- Needed: 600 a year, for the dry front bay of an indoor robot.
- Job: hold a lidar level at the height where it looks out through a slot round the robot.
- Datum: the base plate's upper face, below the lidar's centre. The plate is 6 mm aluminium and may be tapped.
- Lidar: 190 g, 60 x 60 mm base, 59 mm above the datum. Four M3 threads in its underside on a 44 mm square.
- Its round head passes a rubber grommet in the cover above, which takes up about 1 mm of offset.
- Room: 80 mm to each side, 46 mm behind and 47 mm ahead.
- Three leads, each 2.5 mm thick, must pass below the lidar's seat from rear to front: a sensor's, and two charging leads 38 mm to the left of the middle.
- Load: 10 N sideways in a knock.

A top-hat bracket does this in one piece: a level table on two legs, open from rear to front for the three leads. The legs' inner faces are 48 mm from the middle, so they clear the charging leads by almost 9 mm. I make it from 2 mm DC01, laser cut, bent and zinc plated. The load is tiny, so the sheet is chosen for a steady table.

The table is 100 x 60 mm and 59 mm high, with 3.4 mm holes for the lidar's screws. These are driven from below on the bench, before the stand goes in. Each leg turns out into a 20 mm foot, which makes it 140 mm overall and leaves 10 mm free at each side. The feet have four 4.5 mm holes, 122 mm apart, outside the lidar's body, so a driver reaches them from straight above.

Clearance in both sets of holes adds up to under 0.5 mm, which the grommet accepts.

The model, in CadQuery:

```python
"""Lidar stand."""

import cadquery as cq

CASTER_H = 100
CHASSIS_Z = CASTER_H
CHASSIS_T = 6
FLOOR_Z = CHASSIS_Z + CHASSIS_T
SHEET_T = 2
LIDAR_Z = 165
LIDAR_SCREWS = 44
STAND_SPAN, STAND_W, STAND_H, STAND_FOOT, STAND_SCREWS = 100, 60, LIDAR_Z - FLOOR_Z, 20, (122, 36)
CLEAR = {3: 3.4, 4: 4.5, 5: 5.5, 6: 6.6, 8: 9, 12: 13.5}  # ISO 273 medium clearance holes


def hat(span, high, foot, t=SHEET_T):
    """The section of a top-hat bracket, by its outside sizes."""
    side = [(span / 2 - t, high - t), (span / 2 - t, 0), (span / 2 + foot, 0),
            (span / 2 + foot, t), (span / 2, t), (span / 2, high)]
    return side + [(-x, z) for x, z in side[::-1]]


span = STAND_SPAN
high = STAND_H
foot = STAND_FOOT
wide = STAND_W
feet = STAND_SCREWS
top = (LIDAR_SCREWS, LIDAR_SCREWS)
top_d = CLEAR[3]


def at_bend(edge):
    """Whether an edge lies at a bend rather than at the end of a foot."""
    return abs(edge.Center().x) < span / 2 + 0.01


def on_outside(edge):
    """Whether an edge lies at the very bottom or top of the bracket."""
    return min(edge.Center().z, high - edge.Center().z) < 0.01


bracket = cq.Workplane("XZ").polyline(hat(span, high, foot)).close().extrude(wide / 2, both=True)

# bends: inside radius, then outside radius
bracket = bracket.edges("|Y").filter(lambda e: at_bend(e) and not on_outside(e)).fillet(SHEET_T)
bracket = bracket.edges("|Y").filter(lambda e: at_bend(e) and on_outside(e)).fillet(2 * SHEET_T)

# corners of the feet
bracket = bracket.edges("|Z").filter(lambda e: abs(e.Center().x) > span / 2 + foot - 0.01).fillet(3)

# screw holes
bracket = bracket.cut(
    cq.Workplane("XY").rarray(*feet, 2, 2).circle(CLEAR[4] / 2).extrude(SHEET_T)
)
bracket = bracket.cut(
    cq.Workplane("XY").workplane(offset=high).rarray(*top, 2, 2).circle(top_d / 2).extrude(-SHEET_T)
)

result = bracket
```
